A crawler's flipper arm is a short tracked loop that swings about its drive shaft; this plate closes the side that faces the crawler and is one of the two bearings of both wheels. Use the pivot axis and the track's middle plane as datum. The pivot wheel's hub is 9 mm across, the tip wheel's 7 mm, 41.8 mm away, and both rims end 4 mm from the middle plane. So do the shoulders round the hubs, 10.4 mm across on the pivot wheel and 9 mm on the tip wheel. The opposite plate sends over two posts, 5.6 mm across at their ends, 18.5 mm from the pivot and 5.2 mm either side of the centre line. They end 4 mm past the middle plane and take 2.9 x 9.5 mm tapping screws with 5.5 mm heads, 2.4 mm high. The track's lugs reach 5.4 mm from the middle plane; beyond them the track leaves a radius of 10 mm round the pivot and 16 mm round the tip. The plate must stay within the track's edge at 8.5 mm. Bending reaches 0.27 N m when the track is held. Make 60,000 a year.

Both wheels turn slowly, so their hubs run directly in the plate, moulded in ABS. The plate tapers from radius 12.7 mm at the tip to 8.3 mm at the pivot, inside the track. It lies between 6 and 8 mm from the middle plane, 0.6 mm clear of the lugs.

Its floor is only 1.5 mm thick, so collars round both holes reach in to 4.2 mm. They make the bearings 3.8 mm long and leave the hubs' shoulders 0.2 mm of end play. The holes have 0.2 mm of play on the hubs. Even if this plate took all the bending, the section through the pivot hole would see 270 N mm / 57 mm³ = 5 MPa.

At each screw a boss receives the post's end in a 0.8 mm deep recess, which locates the plates before the screws go in. The heads sink into pockets and end just under the outer face. Everything draws straight, so the mould has no slides.

The part in build123d (millimetres):

```python
"""Inner arm plate."""

from math import asin, cos, pi, radians, sin, tan
from build123d import *

ADD = Mode.ADD
CUT = Mode.SUBTRACT
DRAFT, RIB_DRAFT = 1, 0.6
WALL = 1.5
LEAD_IN = 0.3
PLAY = 0.2
SCREW = 2.9
SCREW_HOLE = 3.1
ARM_LENGTH = 41.8
RIM_HALF = 4
HUB_D = 7
PIVOT_D = 9
PLATE_R, PLATE_FACE, PLATE_DEPTH, PLATE_EDGE = (8.3, 12.7), 8, 2, 1.2
ARM_SCREWS, ARM_SEAT, ARM_JOINT, ARM_POST_D = [(-18.5, -5.2), (-18.5, 5.2)], -5.5, -4, 2 * SCREW
TIP = (-ARM_LENGTH, 0)


class Boss(BasePartObject):
    """A round boss or pocket: d across at z0, narrowing toward z1."""

    def __init__(self, d, z0, z1, mode=ADD, draft=RIB_DRAFT):
        height, root = abs(z1 - z0), Plane((0, 0, z0), (1, 0, 0), (0, 0, z1 - z0))
        cone = Solid.make_cone(d / 2, d / 2 - height * tan(radians(draft)), height, root) if draft else Solid.make_cylinder(d / 2, height, root)
        super().__init__(cone, mode=mode)


class Bore(Boss):
    """A plain cored hole from z0 to z1."""

    def __init__(self, d, z0, z1):
        super().__init__(d, z0, z1, CUT, 0)


class Mouth(Boss):
    """The lead-in of a hole at z; way is 1 where the hole opens upward."""

    def __init__(self, d, z, way):
        super().__init__(d + 2 * LEAD_IN, z, z - way * (LEAD_IN + 0.1), CUT, 45)


def tapered(face, z0, z1, draft):
    solid = Solid.extrude(face.translate((0, 0, z0)), (0, 0, z1 - z0))
    flanks = [f for f in solid.faces() if abs(f.normal_at().Z) < 0.5]
    return solid.draft(flanks, Plane((0, 0, z0), (1, 0, 0), (0, 0, z1 - z0)), draft)


class Drafted(BasePartObject):
    """A sketch extruded from z0 to z1 with draft."""

    def __init__(self, sketch, z0, z1, mode=ADD, draft=DRAFT):
        super().__init__(tapered(sketch.faces()[0], z0, z1, draft), mode=mode)


def about(middle, half):
    return middle - half, middle + half


def polar(r, angle):
    return r * cos(angle), r * sin(angle)


def loop_outline(r0, r1, span):
    """Two circles, at the origin and span toward -x, with their tangents."""
    lean = pi / 2 - asin((r1 - r0) / span)
    a, b = Vector(polar(r0, lean)), Vector(polar(r1, lean)) - Vector(span, 0)
    with BuildSketch() as outline:
        with BuildLine():
            Line(a, b)
            ThreePointArc(b, (-span - r1, 0), (b.X, -b.Y))
            Line((b.X, -b.Y), (a.X, -a.Y))
            ThreePointArc((a.X, -a.Y), (r0, 0), a)
        make_face()
    return outline.sketch


def arm_plate(way):
    """The dished plate with its two bearing collars; way is 1 for the outer one."""
    face, rim, floor, collar = (way * z for z in (PLATE_FACE, PLATE_FACE - PLATE_DEPTH, PLATE_FACE - WALL, RIM_HALF + PLAY))
    with BuildPart() as plate:
        Drafted(loop_outline(*PLATE_R, ARM_LENGTH), rim, face)
        fillet(plate.edges().filter_by_position(Axis.Z, *about(face, 0.01)), PLATE_EDGE)
        Drafted(loop_outline(*(r - 1.3 for r in PLATE_R), ARM_LENGTH), rim, floor, CUT)
        Boss(PIVOT_D + 2.6, floor, collar)
        Bore(PIVOT_D + PLAY, collar, face)
        Mouth(PIVOT_D + PLAY, collar, -way)
        with Locations(TIP):
            Boss(HUB_D + 2.8, floor, collar)
    return plate.part


with BuildPart() as plate:
    add(arm_plate(-1))
    with Locations(TIP):
        Bore(HUB_D + PLAY, -PLATE_FACE, -RIM_HALF)
        Mouth(HUB_D + PLAY, -RIM_HALF - PLAY, 1)
    with BuildSketch(Plane.XY.offset(-PLATE_FACE)):
        with Locations(TIP):
            Circle(5.5)
            Circle(4.6, mode=CUT)
    extrude(amount=0.4, mode=CUT)
    with Locations(*ARM_SCREWS):
        Boss(8.8, WALL - PLATE_FACE, ARM_JOINT + 0.8)
        Boss(6.6, -PLATE_FACE, ARM_SEAT, CUT, DRAFT)
        Boss(ARM_POST_D + 0.2, ARM_JOINT + 0.8, ARM_JOINT, CUT, 10)
        Bore(SCREW_HOLE, ARM_SEAT, ARM_JOINT)

result = plate.part
```
